A 6 mm round steel rod in a wafer dryer's rotor bows outward by 0.4 mm at 3,000 rpm, which loosens its hold on the cassette. This part stiffens it.

Datum: the rod's axis and the back plate's rear face.
- The rod stands square on the plate, whose front face is at 6.4 mm. It bends outward with a 10 mm centre-line radius into an arm whose centre line is at 161.6 mm.
- The part works in the plane of that bend, on the rod's outer side. The inner side belongs to the cassette.
- Together they must be at least ten times as stiff in that plane as the bare rod.
- Each gram pulls outward with up to 7.5 N, so mass counts: 30 g at most.
- Rod and plate are 316L. Deionised water, acid traces, 80 °C.
- 600 a year.

Stiffness comes cheapest from depth in the plane of bending, so this is a flat strip on edge: 9.5 mm deep and 2 mm thick, weighing 23 g. Joined to the rod it makes a section of about 890 mm⁴, against 64 mm⁴ for the bare rod, which is 14 times as stiff.

It is 316L, to be welded to the rod and the plate. Laser cutting from 2 mm sheet gives the finished outline with no bending.

The strip starts on the plate's front face and is 150 mm long, so it supports the rod over nearly its whole height and ends 2.2 mm below the arm. Its inner top corner is cut along a 7 mm arc, the inside radius of the rod's bend (10 − 3), so the edge follows the rod into the bend.

CAD program (FreeCAD, mm):

```python
"""Strip. Drawn about its rod's axis; the top corner nests in the rod's bend."""

import FreeCAD as App
import Part
from FreeCAD import Vector

LENGTH = 171
DISC_T = 6.4
RING_Z = LENGTH - DISC_T
SPAN = RING_Z - DISC_T
SHEET_T = 2
ROD_D = 6  # cold-drawn and ground bar, h6; it yields at 310 MPa or more
SIDE_BEND_R = 10
STRIP_W, STRIP_H = 9.5, 150

corner = Vector(ROD_D / 2, -SHEET_T / 2, DISC_T)
outline = Part.makeBox(STRIP_W, SHEET_T, SPAN - ROD_D, corner)
top_corner = Vector(ROD_D / 2, 0, DISC_T + SPAN - ROD_D)
bend_edges = [e for e in outline.Edges if e.CenterOfMass.distanceToPoint(top_corner) < 0.01]
outline = outline.makeFillet(SIDE_BEND_R - ROD_D / 2, bend_edges)
part = outline.common(Part.makeBox(STRIP_W, SHEET_T, STRIP_H, corner))

result = part
Part.show(result)
```
